This is the bottom half of a 99 g folding quadcopter's body. It stands on the ground and carries everything else. Datum: ground level under the body's middle, x right, y to the nose, z up, in mm.

- Battery case: 22.6 wide, z 14 to 28.1, slides in from the tail to y = 8. Its catch has barbs at y = -54, 0.9 deep, and a thumb rib at y = -52.4 down to z = 10.8.
- Circuit board: 26 x 44, underside at z = 29.4.
- Front arms: stubs 4 across and 2.6 long, pointing down from z = 19.7 at (±19.5, 40.3). Open arms need a stop. Each stub pushes sideways with 1.6 N.
- Rear arms: journals 6.6 across at z = 24.5, through (±25.8, -46.2), 52° from the centre line with their outer ends toward the nose, and with 7.8 cams inboard.
- Camera trunnions: 4.4 across, at y = 52.3, z = 13.5, each with a 3 x 1 rubber friction ring that its seat squeezes.
- Video module: 23 x 21.8, from y = 15.6 to 37.4, its board's underside at z = 14.5, with screws at (±6.8, 17.9). It needs air from below.
- Belly cover: vented, screwed on from below at (±10.6, 13.5) and (±10.9, 31).
- Upper body: closes the seats from above and carries the deck. Its screws come down at (±18.1, -26.5) and (±14.5, -57).
- Canopy: held by screws from below at (±8, 40.5) and (±4.6, -33).
- Detent springs: one over each arm's cam, screwed to the upper body.
- Folded rear propellers hang to z = 4.5.
- Everything inside but the battery is laid in from above.
- 100,000 a year.

Many parts must drop in from above, so I make the body an open tub with every seat open upward. At 100,000 a year it is injection moulded in ABS, with walls of about 1.1 mm and 1° of draft.

The rear journals lie in U-shaped seats 6.7 mm wide, and their cams in seats of 7.9 mm. Each front stub enters a bore of 4.1 mm, 2.8 mm deep, with a lead-in. The front edge of each arm slot is slanted to lie along the open arm and stop it.

Two 1 mm rails carry the battery at z = 13.95. An upright ledge at the mouth catches its barbs, and a 9 mm notch in the belly lets a thumb reach the rib. Ribs and screw posts hold the circuit board at its level.

Four tapered feet reach down to z = 0, so the folded propellers keep their 4.5 mm above a flat floor.

The model, in CadQuery:

```python
"""Lower body."""

import math
import cadquery as cq

WALL = 1.1
DRAFT = 1.0
RIB_DRAFT = 0.6
RIB, TALL_RIB = 1.0, 1.2
GAP = 0.1  # between mouldings that meet at a seam
PILOT_D = 1.1
CLEAR_D = 1.6
WELL_D = 2.9
POST_D = 3.2
BOSS_D = 4.9
BELLY_Z = 9
SILL_Z = 18.6  # of the front arm slots
BELT_Z = 19.5  # top of the rounded bottom
ARM_Z = 24.5  # seam of the arms
LID_Z = 29.4  # seam of the body over the arms
RIM_Z = 31.9  # seam of the body along waist and hips
TAIL_Z = 28.3  # seam of the body across the tail
NOSE_Z = 26.6  # lower edge of the canopy round the nose
NOSE_Y = 48.3  # where that edge steps up over the front arms
NOTCH_Y = 8.5  # where the canopy's skirt ends
CAP_Y = -39.5  # where the rear hinge caps begin
TAIL_X = 16.5
BELLY_PLAN = [(13.5, 44.5, 2), (19.4, 40, 6), (19.6, 23.6, 2), (14.5, 18.5, 2), (14.5, -16.8, 4), (17, -25.6, 8), (14.4, -47.5, 6), (0, -48.5, 100)]
BELT_PLAN = [(15, 55, 2), (22.8, 45.5, 16), (23.2, 20.5, 2), (15.3, 15.5, 2), (15.3, -16.5, 4), (20, -25.5, 8), (19, -59.8, 8), (0, -62.3, 88)]
LID_PLAN = [(15.8, 59, 2), (23.4, 47, 20), (23.7, 17.3, 2), (15.6, 11.8, 2), (15.6, -16.3, 4), (20.5, -25.4, 8), (19.4, -60.8, 8), (0, -63.4, 90)]
RIM_PLAN = [(16, 59.4, 2), (23.6, 47, 20), (23.9, 16.8, 2), (16.6, 11, 2), (17.6, -13.3, 5), (23.4, -27, 16), (19.6, -61, 8), (0, -63.5, 92)]
FRONT_FOOT = (15.9, 27.4)
REAR_FOOT = (13.3, -34)
FOOT_TOP, FOOT_SOLE = (3.6, 9.4), (2.2, 5.6)  # (width, length)
SLOT_X, SLOT_Y = 18.2, 12  # inner and rear bounds of the front arm slots
STOP_AT, STOP_SLANT = (21.3, 47.25), 32.4  # their front edge lies along the open arm and stops it
BAFFLE_X, BAFFLE_Y = 15.2, (16.5, 31)  # wall behind each slot
CROWN_Z, CROWN_R, CROWN_Y, CROWN_FALL = 36.1, 140, -41, 1.1  # the deck is a barrel that falls toward the nose and ends in a dome
DECK_HOLES = [(18.1, -26.5), (14.5, -57)]
SCREW_SINK = 3.7  # from the deck's face down to the posts of the lower body
BEAD_AT, BEAD_STEPS = (19.5, -57.2), [(2.6, 24.8), (2, 23.4)]  # under the cap's tail: (diameter, z of its lower end)
LUG_FOOT, LUG_FOOT_Z = (13, 20.1, -7.6, -2.6), 29
CANOPY_SCREW = (4.6, -33)
FRONT_SCREW = (8, 40.5)
ARM_H = 9.6
REAR_ROTOR, REAR_SWEEP = (55.6, -52.8), -12.5
FRONT_PIVOT = (19.5, 40.3)
REAR_LENGTH, REAR_SKEW = 30.5, 50.5  # rotor to the hinge axis along the arm; angle between the two
ROOT_R, ROOT_FACE = 4.6, -3.2  # the root is rounded about the hinge axis, and ends this far along it
CORD = 1.0  # the camera's friction rings, NBR
SQUEEZE = 0.2
PLAY = 0.1  # along an axis
SNUG = 0.1  # on the diameter of an arm's bearing, which a spring keeps to one side
LEAD_IN = 0.3
PIVOT_D = 4
PIVOT_L = 2.6
LOBE_R, LOBE_H = 6.5, 2  # detent cam of a front arm
LEAD_WAY_D = 3
JOURNAL_D = 6.6
JOURNAL_L = 4.4
CAM_D, CAM_L = 7.8, 2.1  # ends a rear journal: its flange, inner bearing and detent cam
BLOCK_W, BLOCK_L = 5.2, 8.5  # half width and length of the rear hinge block
SPRING_TIP_W = 4
SPRING_W = 7.5
SPRING_NOSE, SPRING_NECK, SPRING_FULCRUM, SPRING_SCREW = -1.9, 3.5, 9.5, 14.5
CAM_GAP = 0.15
CAMERA_AT = (0, 52.3, 13.5)
DRUM_X = 14.3
TRUNNION_L, TRUNNION_RING = 2.6, 3
BAY_X, BAY_Y = 14.5, 43.6
EAR_X, EAR_W = 18.6, 6.8
COVER_SCREWS = [(10.6, 13.5), (10.9, 31)]
WIFI_Z = 14.5
WIFI_SCREW = (6.8, 17.9)
WIFI_WELL = (-7.5, 7.5, 20.8, 34.4)  # lets the air from the belly cover's vents up to the video module
PACK_X = 11.3
PACK_Y = 8
PACK_Z = (14, 28.1)
CATCH_Y = -54
THUMB_X, THUMB_Y = 4.5, -45  # notch in the belly
BOARD_SCREW = COVER_SCREWS[0]
RAIL_X, RESTS_Y = 7.6, (-14, 2)  # rails under the battery, ribs under the flight board
GUIDE_Y, GUIDE_Z, FENCE_Y, FENCE_Z = -54.5, 17, -44, 27.5  # the battery's side rails; their high rear ends keep the motor leads off it


def tan(angle):
    return math.tan(math.radians(angle))


def whole(half):
    """An outline from its right half."""
    return [*half, *((-x, y, r) for x, y, r in reversed(half) if x)]


def rect(x0, x1, y0, y1, r=0):
    return [(x0, y0, r), (x1, y0, r), (x1, y1, r), (x0, y1, r)]


def pair(*shapes):
    """Features of the right side with their twins on the left."""
    return cq.Workplane().add([twin for shape in shapes for twin in (shape, shape.mirror("YZ"))])


def outline(corners, z=0, inset=0):
    """A level wire through corners (x, y, radius), moved inward by inset."""
    points = [cq.Vector(x, y, z) for x, y, _ in corners]
    hand = math.copysign(1, sum(a.cross(b).z for a, b in zip(points, points[1:] + points[:1])))
    turns = []
    for k, point in enumerate(points):
        come, go = (point - points[k - 1]).normalized(), (points[(k + 1) % len(points)] - point).normalized()
        bend = math.atan2(come.cross(go).z, come.dot(go))
        inward = cq.Vector(-come.y - go.y, come.x + go.x, 0).normalized() * hand
        point = point + inward * (inset / math.cos(bend / 2))
        convex = math.copysign(1, bend * hand)
        r = max(corners[k][2] - inset * convex, 0.2) if corners[k][2] else 0
        reach = r * abs(math.tan(bend / 2))
        turns.append((point - come * reach, point + inward * (convex * r * (1 / math.cos(bend / 2) - 1)), point + go * reach, r))
    edges = []
    for k, (start, middle, end, r) in enumerate(turns):
        edges += [cq.Edge.makeThreePointArc(start, middle, end)] if r else []
        edges.append(cq.Edge.makeLine(end, turns[(k + 1) % len(turns)][0]))
    return cq.Wire.assembleEdges(edges)


def prism(corners, z0, z1, draft=0, inset=0):
    """The outline at z0, drawn in by the draft on its way to z1."""
    if not draft:
        return cq.Solid.extrudeLinear(outline(corners, z0, inset), [], cq.Vector(0, 0, z1 - z0))
    return cq.Solid.makeLoft([outline(corners, z0, inset), outline(corners, z1, inset + abs(z1 - z0) * tan(draft))], True)


def brick(x0, x1, y0, y1, z0, z1):
    return prism(rect(x0, x1, y0, y1), z0, z1)


def post(at, d, z0, z1, draft=0):
    """A round post or hole, d across at z0 and drawn in by the draft on its way to z1."""
    plane, high = cq.Plane((at[0], at[1], z0), (1, 0, 0), (0, 0, z1 - z0)), abs(z1 - z0)
    solid = cq.Solid.makeCone(d / 2, d / 2 - high * tan(draft), high) if draft else cq.Solid.makeCylinder(d / 2, high)
    return solid.moved(cq.Location(plane))


def along_x(corners, x0, x1):
    """An outline (y, z, radius) drawn out along x."""
    return prism(corners, x0, x1).moved(cq.Location(cq.Plane.named("YZ")))


def seat_d(ring):
    """The bore that squeezes a friction ring of that size."""
    return ring + 2 * CORD * (1 - SQUEEZE)


def u_slot(d, x0, x1, high):
    """A seat about X for a journal that is laid in from above."""
    wide = d / 2 + high * tan(RIB_DRAFT)
    return (
        cq.Workplane("YZ", origin=(x0, 0, 0))
        .moveTo(-d / 2, 0)
        .threePointArc((0, -d / 2), (d / 2, 0))
        .lineTo(wide, high)
        .lineTo(-wide, high)
        .close()
        .extrude(x1 - x0)
        .val()
    )


REAR_AXIS = cq.Location((-REAR_LENGTH, 0, 0), (0, 0, 1), REAR_SKEW)  # in the arm: x along the hinge
REAR_HINGE = cq.Location((*REAR_ROTOR, ARM_Z), (0, 0, 1), REAR_SWEEP) * REAR_AXIS
BLOCK_FACE = ROOT_FACE - 2 * PLAY
JOURNAL_END = BLOCK_FACE - JOURNAL_L - PLAY
CAM_END = JOURNAL_END - CAM_L


def spring_place(front):
    """The tooth lies across the top of the arm's cam, and the leaf points away from the way that the cam turns to fold."""
    if front:
        (x, y, z), turn = (FRONT_PIVOT[0] - LOBE_R - GAP, FRONT_PIVOT[1], ARM_Z + LOBE_H), -90
    else:
        (x, y, z), turn = (REAR_HINGE * cq.Location((CAM_END, 0, CAM_D / 2))).toTuple()[0], REAR_SWEEP + REAR_SKEW + 90
    return cq.Location((x, y, z + CAM_GAP), (0, 0, 1), turn)


def spring_plan():
    end = SPRING_SCREW + BOSS_D / 2 + GAP
    half = [(SPRING_NOSE, SPRING_TIP_W / 2, 0.3), (SPRING_NECK, SPRING_TIP_W / 2, 3), (SPRING_FULCRUM - 0.5, SPRING_W / 2, 1), (SPRING_FULCRUM + 2, SPRING_W / 2, 1), (end, 2.4, 1.2)]
    return [*half, *((x, -y, r) for x, y, r in reversed(half))]


def spring_room(front, high):
    """What a body half leaves free for a detent spring and its lift."""
    return prism(spring_plan(), -0.25, high, inset=-0.25).moved(spring_place(front))


def hull(inset=0):
    """The lower body's skin, or the room inside it: a rounded bottom, leaning flanks and a flare under the deck."""
    first, last, rows = 12, 82, []
    for k in range(7):
        angle = math.radians(first + (last - first) * k / 6)
        out = (math.sin(angle) - math.sin(math.radians(first))) / (math.sin(math.radians(last)) - math.sin(math.radians(first)))
        up = (math.cos(math.radians(first)) - math.cos(angle)) / (math.cos(math.radians(first)) - math.cos(math.radians(last)))
        plan = [tuple(a + (b - a) * out for a, b in zip(low, high)) for low, high in zip(BELLY_PLAN, BELT_PLAN)]
        rows.append(outline(whole(plan), BELLY_Z + inset + (BELT_Z - BELLY_Z - inset) * up, inset * (0.7 + 0.3 * out)))
    flanks = [rows[-1], outline(whole(LID_PLAN), LID_Z + inset / 2, inset), outline(whole(RIM_PLAN), RIM_Z + inset / 2, inset)]
    bottom = cq.Workplane(obj=cq.Solid.makeLoft(rows)).faces("not >Z").vals()
    sides = cq.Workplane(obj=cq.Solid.makeLoft(flanks, True)).faces("not <Z").vals()
    return cq.Solid.makeSolid(cq.Shell.makeShell([*bottom, *sides])).fix()


def crown_z(x, y):
    """Height of the deck's face."""
    fall, back = math.radians(CROWN_FALL), y - CROWN_Y
    dome = math.sqrt(CROWN_R**2 - x**2 - back**2)
    barrel = (math.sqrt(CROWN_R**2 - x**2) - back * math.sin(fall)) / math.cos(fall)
    return round(CROWN_Z - CROWN_R + (dome if back < dome * math.tan(fall) else barrel), 1)


def camera_bay(grow=0):
    return prism(rect(-BAY_X - 0.1, BAY_X + 0.1, BAY_Y - 0.1, 70, 0.6), 5, 35, RIB_DRAFT, -grow)


def hinge_block():
    """The rear hinge block on the right corner."""
    back, side, low = BLOCK_FACE - BLOCK_L, -BLOCK_W, BELT_Z - ARM_Z + 0.2
    chin = along_x([(side - 1, 9, 0), (side - 1, -1.2, 0), (side + 2.4, low, 2), (12, low, 0), (12, 9, 0)], back - 1, 0)
    return prism(rect(back, BLOCK_FACE, side, BLOCK_W, 1.1), LID_Z - ARM_Z, low - 1, DRAFT).intersect(chin).moved(REAR_HINGE)


def lower_body_openings():
    """What is cut down from the rim: the steps of the seam, the arm slots, the seats, room for the detents and the battery's mouth."""
    mouth = PACK_X + 0.15
    slot = [(SLOT_X, SLOT_Y, 0), (30, SLOT_Y, 0), *((x, STOP_AT[1] + (x - STOP_AT[0]) * tan(STOP_SLANT), 0) for x in (30, SLOT_X))]
    trunnion_seat = u_slot(seat_d(TRUNNION_RING), BAY_X - 1, 20, 20).intersect(prism(rect(0, DRUM_X + TRUNNION_L + 0.15, -9, 9), -3, 20, -RIB_DRAFT))
    hinge_seats = [
        u_slot(JOURNAL_D + SNUG, JOURNAL_END - 0.2, ROOT_FACE + 0.5, 9),
        u_slot(2 * ROOT_R + 0.6, BLOCK_FACE + 0.02, 2, 9),
        u_slot(CAM_D + SNUG, CAM_END - 0.3, JOURNAL_END + PLAY, 9),
        u_slot(LEAD_WAY_D, CAM_END - 2.5, CAM_END, 9),
    ]
    return (
        cq.Workplane()
        .add([
            brick(-30, 30, NOTCH_Y - GAP, 70, LID_Z, 40),
            brick(-30, 30, NOSE_Y - 2.5, 70, NOSE_Z - GAP, 40),
            brick(-30, 30, -70, CAP_Y, LID_Z, 40),
            brick(-TAIL_X, TAIL_X, -70, -59.5, TAIL_Z, 40),
            prism(rect(-mouth, mouth, -70, -55), PACK_Z[0] - GAP, 35, -RIB_DRAFT),
            prism(rect(-THUMB_X, THUMB_X, -70, THUMB_Y, 2), BELLY_Z - 1, PACK_Z[0] + 1, -DRAFT),  # for the thumb
            prism(rect(-3, 3, BAY_Y - 2, BAY_Y + 1), BELLY_Z + 2, 35, -DRAFT),
        ])
        .add(pair(
            prism(slot, SILL_Z, 35, -DRAFT),
            trunnion_seat.moved(cq.Location(CAMERA_AT)),
            *(seat.moved(REAR_HINGE) for seat in hinge_seats),
            prism(rect(FRONT_PIVOT[0] - LOBE_R - 0.3, SLOT_X - 1, FRONT_PIVOT[1], STOP_AT[1] - 0.9), ARM_Z - 0.3, 35, -DRAFT),
            spring_room(True, 9),
            spring_room(False, 9),
        ))
    )


def lower_body_skin():
    ear = u_slot(EAR_W, BAY_X - 1, EAR_X + 1, NOSE_Z - CAMERA_AT[2]).intersect(prism(rect(0, EAR_X, -EAR_W / 2 - 0.4, EAR_W / 2 + 0.4, 2), 15, -5, RIB_DRAFT))
    lug_foot = prism(rect(*LUG_FOOT, 2.4), RIM_Z, LUG_FOOT_Z, 18)
    beads = [post(BEAD_AT, d, LID_Z, z, 1.5) for d, z in BEAD_STEPS]
    return (
        cq.Workplane(obj=hull())
        .union(pair(ear.moved(cq.Location(CAMERA_AT)), hinge_block(), lug_foot, *beads))
        .cut(camera_bay())
    )


def foot(x, y):
    sections = [outline(rect(x - wide / 2, x + wide / 2, y - long / 2, y + long / 2, 0.4 * wide), z) for (wide, long), z in ((FOOT_SOLE, 0), (FOOT_TOP, BELLY_Z + 0.8))]
    return cq.Solid.makeLoft(sections, True)


def lower_body_wells():
    """Holes that enter from below. A driver reaches the canopy's screws through the floor and the empty battery bay."""
    return (
        cq.Workplane()
        .add(prism(rect(*WIFI_WELL, 1), BELLY_Z - 1, BELLY_Z + WALL + 0.5))
        .add(pair(
            post(FRONT_SCREW, WELL_D + 0.4, BELLY_Z - 1, LID_Z - 1.2, RIB_DRAFT),
            post(FRONT_SCREW, CLEAR_D, LID_Z - 2, LID_Z + 1),
            post(CANOPY_SCREW, WELL_D + 0.4, BELLY_Z - 1, BELLY_Z + WALL + 0.5),
            *(post(at, PILOT_D, BELLY_Z - 1, BELLY_Z + 4.5) for at in COVER_SCREWS),
        ))
    )


def battery_rails():
    """Rails under and beside the battery from the mouth on, its front stop and the ledge of its catch."""
    top, side = PACK_Z[0] - GAP / 2, PACK_X + 0.15
    guide = prism(rect(side, side + WALL, GUIDE_Y, PACK_Y, 0.4), FENCE_Z, BELLY_Z, -RIB_DRAFT).cut(brick(0, 20, FENCE_Y, PACK_Y + 1, GUIDE_Z, 40))
    return [
        prism(rect(RAIL_X, RAIL_X + RIB, -60, PACK_Y + 1), top, BELLY_Z, -RIB_DRAFT),
        guide,
        prism(rect(RAIL_X, RAIL_X + RIB, PACK_Y + 0.05, PACK_Y + 3.3), GUIDE_Z + 1, BELLY_Z, -RIB_DRAFT),
        brick(THUMB_X - 1, RAIL_X + RIB / 2, -60, CATCH_Y - 0.15, BELLY_Z, PACK_Z[0] - GAP),
    ]


def make_lower_body():
    inside, post_tops = hull(WALL / 2), [crown_z(*at) - SCREW_SINK for at in DECK_HOLES]
    body = (
        lower_body_skin()
        .union(pair(foot(*FRONT_FOOT), foot(*REAR_FOOT)))
        .cut(hull(WALL).cut(camera_bay(WALL + 0.05)))
    )

    # rests of the flight board, walls behind the arm slots, ties of the front stops, two bearing walls at each rear hinge
    ribs = [
        *battery_rails(),
        *(prism(rect(PACK_X + 0.7, 18, y - TALL_RIB / 2, y + TALL_RIB / 2), LID_Z, BELLY_Z, -RIB_DRAFT) for y in RESTS_Y),
        prism(rect(BAFFLE_X - TALL_RIB, BAFFLE_X, *BAFFLE_Y), LID_Z, BELLY_Z, -RIB_DRAFT),
        prism(rect(BAY_X + WALL / 2, 24, STOP_AT[1], STOP_AT[1] + RIB), NOSE_Z, BELLY_Z, -RIB_DRAFT),
        *(prism(rect(x0, x1, -BLOCK_W + 0.5, reach), LID_Z - ARM_Z, BELLY_Z - ARM_Z, -RIB_DRAFT).moved(REAR_HINGE)
          for x0, x1, reach in ((JOURNAL_END + 2 * PLAY, BLOCK_FACE - 0.3, BLOCK_W), (CAM_END, CAM_END + RIB, BLOCK_W + 0.9))),
    ]
    # screw posts
    tied = rect(-POST_D / 2, 6, -POST_D / 2, POST_D / 2, POST_D / 2 - 0.05)
    posts = [
        *(prism(tied, top, BELLY_Z, -RIB_DRAFT).moved(cq.Location((*at, 0), (0, 0, 1), way))
          for at, top, way in zip(DECK_HOLES, post_tops, (20, -55))),
        post(BOARD_SCREW, POST_D, LID_Z, BELLY_Z, -RIB_DRAFT),
        *(post(at, POST_D, WIFI_Z, BELLY_Z, -RIB_DRAFT) for at in (COVER_SCREWS[1], WIFI_SCREW)),
        post(FRONT_SCREW, BOSS_D, LID_Z, BELLY_Z, -RIB_DRAFT),
    ]
    body = (
        body.union(pair(*(part for feature in ribs + posts for part in feature.intersect(inside).Solids())))
        .cut(lower_body_openings())
        .union(pair(post(DECK_HOLES[1], POST_D - GAP, LID_Z, post_tops[1])))  # the rear posts rise above the seam to their bosses
    )

    # lower bearings of the front arms
    bore, top = PIVOT_D + SNUG, ARM_Z - ARM_H / 2 - PLAY / 2
    bearing = post(FRONT_PIVOT, bore + 2 * WALL, top, BELLY_Z, -RIB_DRAFT)
    body = body.union(pair(bearing.intersect(inside), bearing.intersect(brick(0, 30, 30, 50, SILL_Z - 0.3, top)))).cut(pair(
        post(FRONT_PIVOT, bore, top, top - PIVOT_L - 0.2),
        post(FRONT_PIVOT, bore + 2 * LEAD_IN * tan(30), top, top - 1, 30),
        post(FRONT_PIVOT, bore - 0.4, top, BELLY_Z, RIB_DRAFT).intersect(hull(WALL + GAP)),
    ))

    pilots = [(BOARD_SCREW, LID_Z), (WIFI_SCREW, WIFI_Z), *zip(DECK_HOLES, post_tops)]
    return body.cut(pair(
        *(post(at, PILOT_D + 0.06, top, top - 4.7, RIB_DRAFT) for at, top in pilots),
        *(post(at, BOSS_D + 0.1, top, 40) for at, top in zip(DECK_HOLES, post_tops)),
    )).cut(lower_body_wells())


result = make_lower_body()
```
